Inside a stirred culture, a steel impeller turns at up to 2,000 rpm on a fixed 3.9 mm stainless journal, and it needs a bearing. Measured from the impeller's underside, its bore is 7 mm from z = 4 to 15, with a 9.2 mm recess below z = 4. A polished zirconia washer, 4 x 8 mm, has its top face just under z = 2.5 and carries 4.5 N of magnet pull. The journal's shoulder above leaves room up to z = 18.9. The bearing must stay in the impeller without glue. The only lubricant is the culture medium, and every run begins with steam at 121 °C. Plan for 240 a year.

Medium lubricates poorly and steam ages many plastics, acetal among them. PPS-GF40 takes up little water and keeps its shape at 121 °C. Its glass fibres may wear the journal, so life has to be tested.

The flange, 8.8 mm across and 1.5 thick, sits at the top of the recess and runs on the washer. Two crossed slots, 1 mm wide and 0.5 deep, make four waterways that wet the face. The contact left is about 30 mm², so 4.5 N gives 0.15 MPa, at 0.63 m/s on the mean radius.

The body is 7.02 mm for a light press in the 7 mm bore. It reaches z = 17, so the journal guides it over 14.5 mm. A 6 mm groove just above the impeller takes a DIN 6799 ring, 0.7 mm thick. Flange and ring then hold the bush even if the press fit relaxes in steam.

The bush is turned and reamed to 4 mm. Pressing closes the bore slightly, and running play remains.

The model, in FreeCAD:

```python
"""Impeller bush. Holds the impeller between its flange and a ring. The flange runs on a zirconia washer, wetted through four waterways"""

import FreeCAD as App
import Part
from FreeCAD import Vector

JOURNAL = 4
RING_PLAY = 0.05
BUSH_GROOVE = 6
BUSH_RING_T = 0.7
THRUST_DEPTH = 4
WATERWAY_W = 1
WATERWAY_DEPTH = 0.5
TURBINE_Z = 11
TURBINE_H = 4
BUSH_D, BUSH_TIGHT, BUSH_RIM, BUSH_FLANGE, BUSH_L = 7, 0.02, 8.8, 1.5, 17  # pressed in, its bore closes by 0.03
TURBINE_TOP = TURBINE_Z + TURBINE_H


def half_section(corners):
    """Half the section of a round piece, through corners (diameter, z) or (diameter, z, chamfer)."""
    points, out = [Vector(c[0] / 2, 0, c[1]) for c in corners], []
    for k, (c, point) in enumerate(zip(corners, points)):
        out += [point + (points[j % len(points)] - point).normalize() * c[2] for j in (k - 1, k + 1)] if len(c) > 2 else [point]
    return Part.Face(Part.makePolygon(out + [out[0]]))


def turned(corners):
    return half_section(corners).revolve(Vector(0, 0, 0), Vector(0, 0, 1), 360)


def groove(d0, d1, z0, z1):
    return turned([(d0, z0), (d1, z0), (d1, z1), (d0, z1)])


low, outside = THRUST_DEPTH - BUSH_FLANGE, BUSH_D + BUSH_TIGHT
bush = turned([(JOURNAL, low), (BUSH_RIM, low), (BUSH_RIM, THRUST_DEPTH), (outside, THRUST_DEPTH), (outside, BUSH_L, 0.3), (JOURNAL, BUSH_L, 0.3)])
bush = bush.cut(groove(BUSH_GROOVE, BUSH_RIM, TURBINE_TOP - RING_PLAY, TURBINE_TOP + BUSH_RING_T + RING_PLAY))
for length, width in [(2 * BUSH_RIM, WATERWAY_W), (WATERWAY_W, 2 * BUSH_RIM)]:
    bush = bush.cut(Part.makeBox(length, width, WATERWAY_DEPTH, Vector(-length / 2, -width / 2, low)))

result = bush
Part.show(result)
```
